A patient's calf lies for hours in a support slung between two frame tubes, while a machine bends the knee to 120 degrees. Distances run from the knee axis towards the foot.

- Tubes: 17.46 mm in diameter, 125 mm either side of the middle.
- Slings: webbing 25 × 1.5 mm, at 107 and 214 mm, one each side. They come down 98 mm from the middle and are sewn to the support's underside.
- Load: 100 N from the calf.
- The hollow of the knee must stay free as it bends.
- No hard edge against skin; washed with disinfectant between patients, and taken off without tools.
- Left and right legs; 1,500 a year.

Skin contact and washing call for a closed, soft surface. Moulded TPU gives that, can be sewn through, and yields a little to the leg.

The shell is a trough 5 mm thick and 199 mm long, from 50 to 249 mm. It is 214 mm wide at the flanges, so it hangs between the tubes with 9 mm free on each side. Its middle sags 27 mm over a width of 176 mm, which centres either leg. Spread over that whole trough, 100 N would be about 3 kPa. A calf 120 mm wide covers at most 120 mm of its width, and so bears about 5 kPa or more. Skin's capillaries are commonly taken to close at about 4.3 kPa, so hours without a break risk a pressure sore. The machine's instructions must have the leg lifted out and its skin checked at least every two hours.

The end at the knee is scooped out by 34 mm in the middle, so that no edge presses into the hollow of the knee.

A flat flange 19 mm wide runs along each side. Four slots of 27 × 4 mm in the flanges let the webbing pass from the seam below up to the tubes. 7 mm of material stays outside each slot, which carries about 25 N. The upper edges are rounded at 1.5 mm, and the side walls have 1.5 degrees of draft.

The model, in CadQuery:

```python
"""Calf shell. The origin lies on the knee axis, midway between the tubes; x is negative towards the foot, and z points up."""

import math

import cadquery as cq

SIDES = (-1, 1)
FRAME_Y = 125
SHELL_T = 5
SHELL_W, SHELL_FLANGE, SHELL_DROP, SHELL_SAG = 216, 20, 15, 27
SHELL_CREASE, SHELL_EDGE, DIMPLE_D = 4, 1.5, 8
SHELL_CORNER = 5
CALF_SHELL = dict(ends=(-249, -50), scoop=34, straps=(-214, -107), dimple=-180)
STRAP_IN = 27
STRAP_SLOT = (27, 4)


def outline(ends, scoop, z, inset):
    """The shell's plan at height z, drawn in by inset, with round corners and a scooped upper end."""
    half, horn = SHELL_W / 2, SHELL_W / 2 - SHELL_FLANGE
    scoop_r = (horn**2 + scoop**2) / (2 * scoop)
    scoop_x = ends[1] - scoop + scoop_r
    left, right, side = ends[0] + SHELL_CORNER, ends[1] - SHELL_CORNER, half - SHELL_CORNER
    tip = math.sqrt((scoop_r + SHELL_CORNER) ** 2 - (scoop_x - right) ** 2)
    turn = math.degrees(math.atan2(tip, scoop_x - right))

    def at(x, y, angle):
        r, a = SHELL_CORNER - inset, math.radians(angle)
        return (x + r * math.cos(a), y + r * math.sin(a))

    return (
        cq.Workplane("XY", origin=(0, 0, z))
        .moveTo(*at(left, -side, 180))
        .threePointArc(at(left, -side, 225), at(left, -side, 270))
        .lineTo(*at(right, -side, 270))
        .threePointArc(at(right, -side, 315), at(right, -side, 0))
        .lineTo(*at(right, -tip, 0))
        .threePointArc(at(right, -tip, turn / 2), at(right, -tip, turn))
        .threePointArc((ends[1] - scoop - inset, 0), at(right, tip, -turn))
        .threePointArc(at(right, tip, -turn / 2), at(right, tip, 0))
        .lineTo(*at(right, side, 0))
        .threePointArc(at(right, side, 45), at(right, side, 90))
        .lineTo(*at(left, side, 90))
        .threePointArc(at(left, side, 135), at(left, side, 180))
        .close()
        .val()
    )


def drafted(ends, scoop, z, height, angle):
    """The plan raised from z, its walls leaning in."""
    lean = height * math.tan(math.radians(angle))
    wires = [outline(ends, scoop, z, 0), outline(ends, scoop, z + height, lean)]
    return cq.Workplane(obj=cq.Solid.makeLoft(wires, True))


def shell_bed(drop, reach=400):
    """All that lies under the shell's upper (drop 0) or lower face."""
    edge, top = SHELL_W / 2 - SHELL_FLANGE + drop / 4, -SHELL_DROP - drop
    return (
        cq.Workplane("YZ")
        .moveTo(-edge, top)
        .threePointArc((0, top - SHELL_SAG), (edge, top))
        .lineTo(200, top)
        .lineTo(200, -120)
        .lineTo(-200, -120)
        .lineTo(-200, top)
        .close()
        .extrude(reach, both=True)
        .edges("|X")
        .filter(lambda e: abs(e.Center().y) < 150)
        .fillet(SHELL_CREASE)
    )


def leg_shell(ends, scoop, straps, dimple):
    half, horn, low = SHELL_W / 2, SHELL_W / 2 - SHELL_FLANGE, SHELL_DROP + SHELL_SAG + SHELL_T + 2

    def on_rim(edge):
        crease = edge.geomType() == "LINE" and abs(edge.Center().y) < horn + SHELL_CREASE
        return edge.BoundingBox().zmin > -low + 1 and not crease

    shell = drafted(ends, scoop, -low, low, 1.5).intersect(shell_bed(0))
    shell = shell.edges().filter(on_rim).fillet(SHELL_EDGE)
    shell = shell.cut(shell_bed(SHELL_T))

    slot = cq.Sketch().rect(*STRAP_SLOT).vertices().fillet(1)
    slots = (
        cq.Workplane("XY", origin=(0, 0, -SHELL_DROP - SHELL_T - 1))
        .pushPoints([(x, s * (FRAME_Y - STRAP_IN)) for x in straps for s in SIDES])
        .placeSketch(slot)
        .extrude(SHELL_T + 2, taper=-1.5)
    )
    dimple_cut = (
        cq.Workplane("XY", origin=(dimple, half - SHELL_FLANGE / 2, -SHELL_DROP))
        .circle(DIMPLE_D / 2)
        .extrude(1.2 / 2, both=True)
    )
    return shell.cut(slots).cut(dimple_cut)


result = leg_shell(**CALF_SHELL)
```
